For a driven wheel on a heavy carrier, we need the part between tyre and bearings. Measure z from the wheel's inner face outwards.

The tyre is bought: a steel band 120 mm wide, pressed on, with its bore 0.25 mm under 214. Inside run two taper bearings with cups of 165 mm outside diameter, pressed in at z = 20 to 43 and z = 57 to 80. Each cup needs a shoulder on the side facing the other. A 165 mm lip seal sits at z = 1 to 13.

A drive cap closes the outer end. It is centred in the bore from z = 111 to 120 and held by eight M10 × 25 screws on a 190 mm circle, through 8 mm of cap. It brings up to 400 N m.

The wheel carries 29 kN at mid-width, on dusty concrete. Yearly quantity is 480.

Seal, cups and cap all want nearly the same diameter, so the hub can be a plain thick ring with one bore size. That casts well: ductile iron, sand cast round a core, then turned.

The bore must measure 164.92 mm for the press fit once the tyre is on. Between the cups it narrows to 155 mm over 14 mm, which gives both cups a 5 mm shoulder from one rib. Both seats take their datum from the first chucking, so the bearings line up.

The outside is 214 mm by 120 mm wide, matching the tyre's band. The wall is about 24.5 mm, strong enough to carry the press-on band and the cups together, but it gives a little. The band, 4 mm thick, presses on it with about 7.5 N/mm² and closes the bore by 2 × 7.5 × 107² / (107² − 82.5²) / 170 000 × 165 = 0.036 mm. Turned to 164.92 mm, it would hold the cups about 0.12 mm tight instead of 0.08. So the bore is turned to 164.96 mm; the tyre is pressed on first, and the cups after it.

Eight M10 threads, 20 mm deep, sit in the middle of that wall with at least 7 mm of iron on each side. At 400 N m each screw's share is 400 / 0.095 / 8 = 526 N, which friction under the cap easily holds.

CAD program (CadQuery, mm):

```python
"""Wheel hub."""

import cadquery as cq

WHEEL_W = 120
TRACK = 380
WHEEL_AT = (TRACK - WHEEL_W) / 2
TIGHT = 0.08
TAPER = (120, 165, 29, 23)  # bearing 32924: bore, outside, width, width of the cup
TYRE_SQUEEZE = 0.04  # the bore closes by that much as the tyre is pressed on
CUP_SEAT = TAPER[1] - TIGHT + TYRE_SQUEEZE  # as turned, before the tyre goes on
TAPER_AT = (144, 187)
HUB_D = 214
HUB_WAIST = 155
WHEEL_BOLTS = (190, 8, 10, 0)  # circle diameter, count, thread, start angle
PITCH = {3: 0.5, 4: 0.7, 5: 0.8, 6: 1, 8: 1.25, 10: 1.5, 12: 1.75, 16: 2, 20: 2.5, 24: 3}


def tapped(d, depth):
    """Blind threads; the tap drill goes three pitches deeper and ends in its point."""
    core, deep = round(d - PITCH[d], 1), depth + 3 * PITCH[d]
    return (
        cq.Workplane("XZ")
        .polyline([
            (0, 0),
            (d / 2, 0),
            (d / 2, -depth),
            (core / 2, -depth),
            (core / 2, -deep),
            (0, -deep - 0.3 * core),
        ])
        .close()
        .revolve(360, (0, 0), (0, 1))
        .val()
    )


CUP_AT = TAPER_AT[0] + TAPER[2] - WHEEL_AT, TAPER_AT[1] - WHEEL_AT

hub = (
    cq.Workplane("XY")
    .circle(HUB_D / 2)
    .circle(HUB_WAIST / 2)
    .extrude(WHEEL_W)
    .faces(">Z").workplane().hole(CUP_SEAT, WHEEL_W - CUP_AT[1])
    .faces("<Z").workplane().hole(CUP_SEAT, CUP_AT[0])
    .faces("<Z or >Z").edges().chamfer(1)
)

bolt_circle, count, thread, start = WHEEL_BOLTS
thread_tool = tapped(thread, 20)
threads = (
    cq.Workplane("XY")
    .workplane(offset=WHEEL_W)
    .polarArray(bolt_circle / 2, start, 360, count)
    .eachpoint(lambda loc: thread_tool.moved(loc), True)
)

result = hub.cut(threads)
```
